A flat link stops a cabinet door at 120°. This part holds the link's end on the door.
- Door: 1.2 mm painted steel; the pivot is upright, 12 mm from the door's inside face.
- Link: 3 mm thick, 16 wide, its end round about the pivot. It turns on a shouldered bush that stands on this part and is held by an M4 screw from above.
- Load at the stop, from 100 N on the handle: 450 N along the door toward the hinge and 315 N straight away from the door.
- Room, measured from the bush's seat: the body's frame lies 8 mm below, a door stiffener 31 mm above. With the door shut, a box on the sill stands 23 mm from the door's inside face.
- 500 a year.

The 315 N that pulls away from the door matters most, because 1.2 mm sheet dents under a point load. So the part is a long angle: its 22 mm leg is welded to the door over 200 mm, which spreads the pull to about 1.6 N/mm.

It is 2 mm DC01 steel, cut by laser and folded once, then coated with the door after welding. The toe reaches 20 mm from the door, 3 mm short of the sill box, and carries the full width of the link. The leg stands upward, where there is 31 mm of room; below there are only 8. The fold's 2 mm inside radius ends 8 mm from the pivot, just where the link's edge sweeps past. A 5.4 mm hole takes a pressed-in M4 nut, so the screw needs no spanner underneath.

CAD program (build123d, mm):

```python
"""Stay lug. Origin: the pivot, on the toe's outer face, which is its underside; the bush's seat is at z = 2. The welded leg stands at -x"""

import math
from build123d import *

STAY_W = 16
STAY_LUG = (200, 22, 12)  # angle on the door: length, welded leg, reach of the pivot
BRACKET_T = 2
CLINCH = {4: (5.4, 7.9, 2), 5: (6.4, 8.7, 2), 6: (8.7, 11, 4)}  # pressed-in nuts by thread size: hole, body, height
CUT = Mode.SUBTRACT


def folded(points, t, coat=0):
    """Section of sheet t thick along a middle line, each bend with an inside radius of t; a coat adds to both its faces."""
    spots = [Vector(*p) for p in points]
    ways = [(b - a).normalized() for a, b in zip(spots, spots[1:])]
    lefts = [Vector(-w.Y, w.X) for w in ways]
    sides = across(t + 2 * coat)
    edges = [Edge.make_line(*[p + n * side for side in sides]) for p, n in ((spots[0], lefts[0]), (spots[-1], lefts[-1]))]
    for side in sides:
        last = spots[0] + lefts[0] * side
        for corner, a, b, na, nb in zip(spots[1:], ways, ways[1:], lefts, lefts[1:]):
            radius = math.copysign(1.5 * t, a.cross(b).Z)
            centre = corner + (na + nb) * (radius / (1 + a.dot(b)))
            arc = [centre + n * (side - radius) for n in (na, (na + nb).normalized(), nb)]
            edges += [Edge.make_line(last, arc[0]), Edge.make_three_point_arc(*arc)]
            last = arc[2]
        edges.append(Edge.make_line(last, spots[-1] + lefts[-1] * side))
    return Face(Wire(edges))


def angle(toe, height, t):
    """L section: the upright's inner face is u = 0, the foot lies on v = 0."""
    return folded([(-t / 2, height), (-t / 2, t / 2), (toe, t / 2)], t)


def run(section, plane, length, mode=Mode.ADD):
    """Extrudes a section evenly to both sides of a plane."""
    extrude(plane.offset(-length / 2) * section, amount=length, dir=plane.z_dir, mode=mode)


def across(size):
    return -size / 2, size / 2


def holes(spots, d, start, end, plane=Plane.XY):
    with Locations(*[plane.location * Pos(u, v, (start + end) / 2) for u, v in spots]):
        Cylinder(d / 2, abs(end - start), mode=CUT)


length, leg, reach = STAY_LUG
with BuildPart() as lug:
    run(Pos(BRACKET_T - reach, 0) * angle(reach - BRACKET_T + STAY_W / 2, leg, BRACKET_T), Plane.XZ, length)
    holes([(0, 0)], CLINCH[4][0], 0, BRACKET_T)

result = lug.part
```
